Inside a robot's wrist two equal gears turn the drive through 90°, at up to 6 N m and 555 rpm in both directions, and this is the one that comes off its shaft. Its mate has 13 teeth of module 2, 6 mm wide; from the point where the axes cross, the shaft's end lies at 8.5 mm and a 6800 bearing's inner ring at 18, with 0.5 mm of shims before it, and the shaft is 10 mm thick with two flats 7.97 mm apart and an M4 thread in its end, for a screw with a washer 12 mm wide. Play must be small, as it shows at the torch; the gears run in grease, in a bore of 40 mm, and 2,000 are needed every year.

A ratio of 1:1 makes this a 13-tooth gear with a 45° cone. At the teeth's mean radius of 10.9 mm, 6 N m is about 550 N, and the root sees roughly 550 / (6 × 1.67 × 0.3) = 183 MPa. With shock and wear on top, I take 16MnCr5 and case-harden the teeth.

They are stub teeth, 0.8 module high above the pitch cone, so an end mill can cut them and no bevel-gear machine is needed. Lapping with the mate evens out the contact.

The bore has two flats, 8 mm apart, broached to match the shaft. At the front face the tooth gaps come down to a radius of 6.2 mm. A keyway for a 3 mm key would reach 6.4 and break into them; the flatted bore leaves 1.2 mm. The hub, 16 mm thick, ends 17.5 mm from the crossing point, against the shims. The nose stands 0.5 mm past the shaft's end, so that an end screw clamps the gear itself, through its washer; the screw's own head, 7 mm wide, would pass between the flats.

With the flats and the screw alone, the play would be too large: the flats leave 0.03 mm, which lets the gear rock by about 0.57° on its shaft, four times the 0.14° between the teeth, and an M4 screw of class 10.9, at 6 kN, holds only 6,000 × 0.12 × 5.75 mm = 4.1 N m of the 6 by friction at the shims. Once the shims are picked, the gear is therefore bonded to the shaft with retaining compound, and the screw is tightened before this sets. I take a medium-strength grade, since the gear has to come off again; a high-strength one would need heat that softens the teeth. At 6 N/mm², the 160 mm² of the bore's round parts hold 160 × 6 × 5 mm = 4.8 N m, which with the screw's 4.1 makes 8.9 N m. The compound also fills the gap at the flats, so the gear can't rock, and only the teeth's 0.14° is left.

Behind the gear there is no room for a puller's jaws. To take it off, the shaft is pressed out of it from the nose, toward the bearing; with the flats, 260 mm² of compound then give way at about 260 × 6 = 1,560 N. The ball bearing behind the shims takes that push, and is renewed.

The part in CadQuery (millimetres):

```python
"""A6 mitre gear."""

import math
import cadquery as cq

CROSS_BEARINGS = (18, 30.5)  # ball bearing and needle cup
BEVEL_MODULE = 2
BEVEL_TEETH = 13
BEVEL_FACE = 6


def polar(r, angle):
    return r * math.cos(math.radians(angle)), r * math.sin(math.radians(angle))


MITRE_BACKLASH = 0.008
PRESSURE = math.radians(20)


def gap_flank(module, teeth, shift, low, high, backlash):
    """Radius and half angle of an involute tooth gap, from root to tip."""
    base = module * teeth / 2 * math.cos(PRESSURE)
    involute = lambda angle: math.tan(angle) - angle
    half = (math.pi / 2 + backlash - 2 * shift * math.tan(PRESSURE)) / teeth - involute(PRESSURE)
    start = max(low, base)
    return [(r, math.degrees(half + involute(math.acos(base / r)))) for r in (start + (high - start) * (k / 4) ** 1.5 for k in range(5))]


def tooth_gap(plane, module, teeth, shift, backlash, dedendum=1.25):
    root, over = module * (teeth / 2 + shift - dedendum), module * (teeth / 2 + shift + 1.1)
    flank = gap_flank(module, teeth, shift, root, over, backlash)
    upper = [polar(r, a) for r, a in flank]
    lower = [polar(r, -a) for r, a in flank]
    return (
        cq.Workplane(plane)
        .spline(upper)
        .lineTo(over + module / 2, 0)
        .lineTo(*lower[-1])
        .spline(lower[-2::-1], includeCurrent=True)
        .lineTo(*polar(root, -flank[0][1]))
        .lineTo(*polar(root, flank[0][1]))
        .close()
    )


TIGHT = 0.01
BEVEL_R = BEVEL_MODULE * BEVEL_TEETH / 2
BEVEL_CONE = BEVEL_R * math.sqrt(2)
BEVEL_TOE = 1 - BEVEL_FACE / BEVEL_CONE
BEVEL_ADDENDUM, BEVEL_DEDENDUM = 0.8, 1.15  # stub teeth, which an end mill can cut


def on_heel(height, share=1):
    """The point of the back cone that lies so many modules above the pitch cone."""
    step = height * BEVEL_MODULE / math.sqrt(2)
    return round((BEVEL_R + step) * share, 2), round((BEVEL_R - step) * share, 2)


BEVEL_NOSE = on_heel(BEVEL_ADDENDUM, BEVEL_TOE)
BEVEL_RIM = [BEVEL_NOSE, on_heel(BEVEL_ADDENDUM), on_heel(-1.6)]
MITRE_BORE, MITRE_FLATS, MITRE_HUB, SHIM = 10, 8, 16, 0.5  # the shims are picked to put the two apexes together
MITRE_BACK = CROSS_BEARINGS[0] - SHIM
MITRE_GEAR = [
    (MITRE_FLATS / 2 - 0.1, BEVEL_NOSE[1]),
    *BEVEL_RIM,
    (MITRE_HUB / 2 + 0.6, BEVEL_RIM[-1][1]),
    (MITRE_HUB / 2, BEVEL_RIM[-1][1] + 0.6),
    (MITRE_HUB / 2, MITRE_BACK),
    (MITRE_FLATS / 2 - 0.1, MITRE_BACK),
]


def bevel_gap():
    """One tooth gap on +X: the involute of the back cone, drawn toward the apex."""
    back_cone = cq.Plane(origin=(0, 0, 2 * BEVEL_R), xDir=(1, 0, -1), normal=(1, 0, 1))
    heel = tooth_gap(back_cone, BEVEL_MODULE, BEVEL_TEETH * math.sqrt(2), 0, MITRE_BACKLASH, BEVEL_DEDENDUM).val()
    sections = [heel.transformGeometry(cq.Matrix([[s, 0, 0, 0], [0, s, 0, 0], [0, 0, s, 0]])) for s in (0.5, 1.1)]
    return cq.Workplane(obj=cq.Solid.makeLoft(sections, True))


def mitre_bore():
    """A round bore with two flats; retaining compound fills its play on the shaft."""
    return (
        cq.Workplane("XY")
        .circle((MITRE_BORE + 2 * TIGHT) / 2)
        .extrude(MITRE_BACK)
        .intersect(cq.Workplane("XY").box(MITRE_FLATS, 2 * MITRE_BORE, 2 * MITRE_BACK))
    )


result = (
    cq.Workplane("XZ")
    .polyline(MITRE_GEAR)
    .close()
    .revolve(360, (0, 0, 0), (0, 1, 0))
    .cut(mitre_bore())
)

gap = bevel_gap()
for k in range(BEVEL_TEETH):
    result = result.cut(gap.rotate((0, 0, 0), (0, 0, 1), 360 * (k + 0.5) / BEVEL_TEETH), clean=False)
```
